This wall closes the tail of a drone's fuselage and holds the battery socket. Positions: y rearward from the aircraft's centre, h above the deck's top.

- Its inner face is at y = 72. The side panels' inner faces are 20.4 mm from the centre plane at the deck and lean in 14 degrees.
- M3 screws go down into the deck 13 mm to each side, at y = 63.5.
- Socket: 15.8 x 8.2 mm, centred at h = 9.5, with M3 screws 23 mm apart. It faces rearward. Pulling the plug loads it with 50 N.
- A round crossbar, 5 mm thick and 19.7 mm long between the panels' bosses, runs at y = 80, h = 23.5. It must be kept from moving up or down.
- A satellite receiver, 20 x 20 mm and 8 g, lies level at y = 56 with its underside at h = 23.5, facing a plastic roof. It is held by its own foam tape.
- Outdoors; 3,000 a year.

One moulding in glass-filled nylon does four jobs: wall, socket plate, fork and tray. It also insulates the socket.

The wall is 2.5 mm thick and stays 0.4 mm clear of the leaning panels. Above h = 18 it narrows to 19.4 mm. From there two jaws reach back to y = 83, between the panels' bosses, and hold the crossbar from above and below.

The tray runs forward to y = 45 and is 2 mm thick at the wall, with a rib under its root. It is left open in front and at the sides, and nothing stands over the receiver.

A foot, 35 mm wide and 2.5 mm thick, takes the two deck screws. A 50 N pull at h = 9.5 bends it with 475 N mm, which gives about 18 MPa across the screw holes.

The tool parts on the wall's inner face, with fork and tray drafted away from it. A slide keeps the foot's underside flat and forms its holes.

The part in FreeCAD (millimetres):

```python
"""Tail wall. Closes the tail and holds the battery socket. Its tray carries the satellite receiver close under the plastic roof, and its fork keeps the crossbar from moving up or down."""

import FreeCAD as App
import Part
from FreeCAD import Vector
from math import cos, radians, tan

MOULDED_CLEAR = 3.4
MOULDED_PLAY = 0.3
DRAFT, SEAT_DRAFT = 1, 0.6  # of the mouldings' walls, and of their seats and bores
ROOF_H, ROOF_W, ROOF_FALL = 43.4, 26.6, 7
FLANK_LEAN = 14
WALL = 1.4
SIDE_SCREWS = ((-97, 13), (80, 23.5))
POST_D = 5
SHORT_POST = 19.7
TAIL_WALL_Y, TAIL_WALL_T, TAIL_WALL_H, TAIL_FEET = 72, 2.5, 18, (13, 63.5)
TRAY_H, TRAY_T, TRAY_FRONT, FORK_T = 23.5, 2, 45, 2  # under the satellite receiver, and round the crossbar
XT60_H = 9.5
XT60_W = 15.8
XT60_T = 8.2
XT60_SCREWS = 23


def roof(y):
    return ROOF_H - y * tan(radians(ROOF_FALL))


def flank_x(y, h):
    return ROOF_W / 2 + (roof(y) - h) * tan(radians(FLANK_LEAN))


def on_flank(y, h, inset=0, side=1):
    """The leaning side wall, with z pointing out."""
    lean = tan(radians(FLANK_LEAN))
    taper = lean * tan(radians(ROOF_FALL))
    normal = Vector(side, taper, lean).normalize()
    return App.Placement(Vector(side * flank_x(y, h), y, h) - normal * inset, App.Rotation(Vector(0, 0, 1), normal))


def both_sides(points):
    return [(side * x, y) for x, y in points for side in (1, -1)]


def hull(outline, inset=0.0):
    """The fuselage's solid behind a side outline, between the leaning flanks."""
    points = [Vector(-40, y, z) for y, z in outline]
    body = Part.Face(Part.makePolygon(points + points[:1])).extrude(Vector(80, 0, 0))
    for side in (1, -1):
        outside = Part.makeBox(200, 200, 60, Vector(-100, -100, 0))
        outside.Placement = on_flank(0, 0, inset, side)
        body = body.cut(outside)
    return body


def drafted(width, bottom, top, end, draft):
    """A bar from the wall's front face to y = end, narrowing on all sides."""
    t = abs(end - TAIL_WALL_Y) * tan(radians(draft))
    x = width / 2
    if end > TAIL_WALL_Y:
        return Part.makeWedge(-x, TAIL_WALL_Y, bottom, bottom + t, -x + t, x, end, top, top - t, x - t)
    return Part.makeWedge(-x + t, end, bottom + t, bottom, -x, x - t, TAIL_WALL_Y, top - t, top, x)


def foot_profile(width, height, radius, y):
    """An upright rectangle centred on z = 0, with its upper corners rounded."""
    x, z = width / 2, height / 2
    d = radius * (1 - cos(radians(45)))
    a, b = Vector(-x, y, -z), Vector(-x, y, z - radius)
    c, e = Vector(-x + radius, y, z), Vector(x - radius, y, z)
    f, g = Vector(x, y, z - radius), Vector(x, y, -z)
    return Part.Wire([
        Part.LineSegment(a, b).toShape(),
        Part.Arc(b, Vector(-x + d, y, z - d), c).toShape(),
        Part.LineSegment(c, e).toShape(),
        Part.Arc(e, Vector(x - d, y, z - d), f).toShape(),
        Part.LineSegment(f, g).toShape(),
        Part.LineSegment(g, a).toShape(),
    ])


back, (post_y, post_h), jaw = TAIL_WALL_Y + TAIL_WALL_T, SIDE_SCREWS[1], (POST_D + FORK_T) / 2
neck = SHORT_POST - MOULDED_PLAY

wall = hull([(TAIL_WALL_Y, 0), (TAIL_WALL_Y, TAIL_WALL_H), (back, TAIL_WALL_H - 0.1), (back, 0)], WALL + 0.4)
neck_top = post_h + jaw + FORK_T / 2
parts = [drafted(neck, -neck_top, neck_top, back, DRAFT)]

# fork
for h in (post_h - jaw, post_h + jaw):
    parts.append(drafted(neck, h - FORK_T / 2, h + FORK_T / 2, post_y + POST_D / 2 + 0.5, DRAFT))

# tray
parts.append(drafted(neck, TRAY_H - TRAY_T, TRAY_H, TRAY_FRONT, SEAT_DRAFT))

# the rib under it
rib_top = TRAY_H - TRAY_T / 2
parts.append(drafted(WALL + 0.2, rib_top - 6, rib_top, TAIL_WALL_Y - 16, SEAT_DRAFT))

# foot
foot_w, foot_h, foot_front = 2 * TAIL_FEET[0] + 9, 2 * TAIL_WALL_T, TAIL_FEET[1] - 4.5
t = (TAIL_WALL_Y - foot_front) * tan(radians(SEAT_DRAFT))
parts.append(Part.makeLoft([
    foot_profile(foot_w, foot_h, 1, TAIL_WALL_Y),
    foot_profile(foot_w - 2 * t, foot_h - 2 * t, 1 - t, foot_front),
], True, True))

wall = wall.multiFuse(parts)
wall = wall.cut(Part.makeBox(100, 100, 50, Vector(-50, 0, -50))).removeSplitter()

socket_w, socket_t = XT60_W + 0.4, XT60_T + 0.4
holes = [Part.makeBox(socket_w, TAIL_WALL_T + 2, socket_t, Vector(-socket_w / 2, TAIL_WALL_Y - 1, XT60_H - socket_t / 2))]
for x in (-XT60_SCREWS / 2, XT60_SCREWS / 2):
    holes.append(Part.makeCylinder(MOULDED_CLEAR / 2, TAIL_WALL_T + 2, Vector(x, TAIL_WALL_Y - 1, XT60_H), Vector(0, 1, 0)))
for x, y in both_sides([TAIL_FEET]):
    holes.append(Part.makeCylinder(MOULDED_CLEAR / 2, 8, Vector(x, y, -4)))
for hole in holes:
    wall = wall.cut(hole)

result = wall.removeSplitter()
Part.show(result)
```
